Three circuit boards need a common carrier that lifts out of a crawler's dry body in one piece. Three a year.

Datum: middle of the body; rearward positive.
- Supports: two cross plates with M4 threads at x ±39, y −56 and +67.
- Boards: 88 × 52 mm, centred at y −87, −25 and +36. Each stands on four press-in standoffs with 4.2 mm shanks, at ±39 and ±21 from its centre.
- Two shafts, 13 mm across, run lengthwise at x ±23. Their tops lie 1.5 mm below the supports' upper edge.
- Leads must pass down between the rear two boards: a flat bundle in the middle, and a motor lead at x ±38 in a bush for an 8 mm hole. More leads go down at the front.
- Room: 94 mm wide, from y −118 to +81.

Plugs are pushed home with up to 50 N.

A flat sheet does all of this, so I laser-cut it from 2 mm 5052 aluminium, with no bends. It is 92 mm wide and runs from −117 to +74, clear of the room's limits on every side.

The front overhangs its screws by 61 mm. If the tray can tilt on them, a 50 N push there bends it by 50 × 61² × 184 / (3 × 70,000 × 61) = 2.7 mm. It may then touch the shafts, but they stand still while plugs go in, and at about 55 MPa it springs back.

The cable ways sit in the 9 mm gap between the rear boards. A slot 28 × 8 mm stays 2.5 mm inside the shafts, and two 8 mm holes at ±38 lie outside them, so no lead drops onto a turning shaft. A notch 28 × 5 mm serves the front.

The twelve standoff holes are left small by the laser and reamed to 4.2 mm, because a press fit needs a truer hole than the cut gives.

CAD program (FreeCAD, mm):

```python
"""Board tray."""

import FreeCAD as App
import Part
from FreeCAD import Vector

SIDES = (1, -1)  # left, right
ENDS = (-1, 1)  # front, rear
CORNERS = [(side, end) for side in SIDES for end in ENDS]
CLEAR = {2: 2.4, 3: 3.4, 4: 4.5, 5: 5.5, 6: 6.6, 8: 9.0}  # ISO 273 medium
MOTOR_PLATE_Y = 62
MOTOR_PLATE_T = 10
CRADLE_Y = -60
CRADLE_T = 8
TRAY_T = 2
TRAY_W = 92
TRAY_FRONT = -117
TRAY_REAR = 74
TRAY_SCREW_X = 39
STANDOFF_D = 4.2
TRAY_SLOT, TRAY_SLOT_Y, TRAY_NOTCH, MOTOR_WAY_X = (28, 8), 5.5, (28, 5), 38  # cable ways, clear of the worm shafts
TRAY_SCREWS = [(side * TRAY_SCREW_X, y) for side in SIDES for y in (CRADLE_Y + CRADLE_T / 2, MOTOR_PLATE_Y + MOTOR_PLATE_T / 2)]
BOARD_YS = (-87, -25, 36)
BOARD_HOLES = [(side * 39, end * 21) for side, end in CORNERS]
TRAY_STANDOFFS = [(x, y + middle) for middle in BOARD_YS for x, y in BOARD_HOLES]


def rounded_plate(width, length, radius, y):
    """A plate of the tray's thickness, centred on (0, y), with round corners."""
    plate = Part.makeBox(width, length, TRAY_T, Vector(-width / 2, y - length / 2, 0))
    upright = [e for e in plate.Edges if e.BoundBox.ZLength > TRAY_T / 2]
    return plate.makeFillet(radius, upright)


def slot(length, width, y):
    """A slot through the tray, along x and centred on (0, y)."""
    r = width / 2
    x = length / 2 - r
    edges = [
        Part.LineSegment(Vector(-x, y - r, 0), Vector(x, y - r, 0)).toShape(),
        Part.Arc(Vector(x, y - r, 0), Vector(x + r, y, 0), Vector(x, y + r, 0)).toShape(),
        Part.LineSegment(Vector(x, y + r, 0), Vector(-x, y + r, 0)).toShape(),
        Part.Arc(Vector(-x, y + r, 0), Vector(-x - r, y, 0), Vector(-x, y - r, 0)).toShape(),
    ]
    return Part.Face(Part.Wire(edges)).extrude(Vector(0, 0, TRAY_T))


def hole(x, y, diameter):
    return Part.makeCylinder(diameter / 2, TRAY_T, Vector(x, y, 0))


tray = rounded_plate(TRAY_W, TRAY_REAR - TRAY_FRONT, 3, (TRAY_FRONT + TRAY_REAR) / 2)

cuts = [slot(*TRAY_SLOT, TRAY_SLOT_Y)]
cuts += [hole(side * MOTOR_WAY_X, TRAY_SLOT_Y, TRAY_SLOT[1]) for side in SIDES]
cuts.append(rounded_plate(TRAY_NOTCH[0], 2 * TRAY_NOTCH[1], 2, TRAY_FRONT))
cuts += [hole(x, y, CLEAR[4]) for x, y in TRAY_SCREWS]
cuts += [hole(x, y, STANDOFF_D) for x, y in TRAY_STANDOFFS]

result = tray.cut(cuts).removeSplitter()
Part.show(result)
```
